Each robot has eight lamp ballasts, in two groups of four on opposite sides of a base plate. Design the carrier for one group; 100 a year.

A ballast measures 140 × 40 × 28 and weighs 170 g. It has a flange at each end with M4 holes 154 apart, 168 over the flanges. Its leads leave from one long edge and need 40 mm to bend. Fitters reach the ballasts only from the robot's middle.

The base plate has three M5 studs in a row, 170 apart. From that row there is room for 40 mm outwards and 60 mm inwards. Along the row you have 220 each way from the middle stud, and 230 of height. The ballasts give off some heat, with a fan's air passing by. Bumps reach 5 g.

Four ballasts in a row need 672 mm and there are 440. Four stacked, each with 40 mm for its leads, need 320 and there are 230. Two by two fits, on an upright 400 long and 150 high. The tiers stand 90 apart, which leaves 50 between them for leads that leave upwards and for air.

An L with one fold in 2 mm 5052 is enough. At 5 g the four pull with 33 N, on average 80 above the plate, and the upright's own 320 g with 16 N at 75: 3.85 N m over 400 × 2, or 14 MPa. Bare aluminium also spreads their heat.

The 32 mm foot points outwards, away from the ballasts, so its three nuts stay free. The holes are 6.6 on M5 studs, 18 from the upright's face. Eight pressed-in M4 nuts sit behind the upright, so every ballast is screwed on from the robot's middle. The upper corners are rounded to 8.

The model, in CadQuery:

```python
"""Ballast tray. The ballasts' side of the upright is x = 0 and the base plate's top is z = 0; x points outwards, and the row of studs is at x = 18."""

import cadquery as cq

SHEET_T = 2
EAR = 14
BALLAST = (140, 40, 28)
BALLAST_TRAY_L = 400
BALLAST_TRAY_H = 150
BALLAST_TRAY_FOOT = 32
BALLASTS_AT = [(y, z) for y in (-100, 100) for z in (35, 125)]
BALLAST_FEET = [(18, y) for y in (-170, 0, 170)]
CLEAR = {3: 3.4, 4: 4.5, 5: 5.5, 6: 6.6, 8: 9, 10: 11}
CLINCH = {4: (5.4, 7.9, 2), 5: (6.4, 8.7, 2)}  # hole, body, height


def shifted(points, by):
    return [(x + by[0], y + by[1]) for x, y in points]


def ears(size, rows=(0,)):
    """The fixing holes of a unit with a flange at each end."""
    return [(s * (size[0] / 2 + EAR / 2), y) for s in (-1, 1) for y in rows]


BALLAST_SCREWS = [p for middle in BALLASTS_AT for p in shifted(ears(BALLAST), middle)]


def make_ballast_tray():
    # The section of a bent sheet; the inside radius is one thickness.
    tray = (
        cq.Workplane("XZ")
        .moveTo(0, BALLAST_TRAY_H)
        .lineTo(0, 2 * SHEET_T)
        .tangentArcPoint((2 * SHEET_T, 0), relative=False)
        .lineTo(BALLAST_TRAY_FOOT, 0)
        .lineTo(BALLAST_TRAY_FOOT, SHEET_T)
        .lineTo(2 * SHEET_T, SHEET_T)
        .tangentArcPoint((SHEET_T, 2 * SHEET_T), relative=False)
        .lineTo(SHEET_T, BALLAST_TRAY_H)
        .close()
        .extrude(BALLAST_TRAY_L / 2, both=True)
    )
    tray = tray.edges("|X and >Z").fillet(8)
    tray = (
        tray.copyWorkplane(cq.Workplane("XY", origin=(0, 0, SHEET_T)))
        .pushPoints(BALLAST_FEET)
        .hole(CLEAR[6], SHEET_T)
    )
    tray = (
        tray.copyWorkplane(cq.Workplane("YZ", origin=(SHEET_T, 0, 0)))
        .pushPoints(BALLAST_SCREWS)
        .hole(CLINCH[4][0], SHEET_T)
    )
    return tray


result = make_ballast_tray()
```
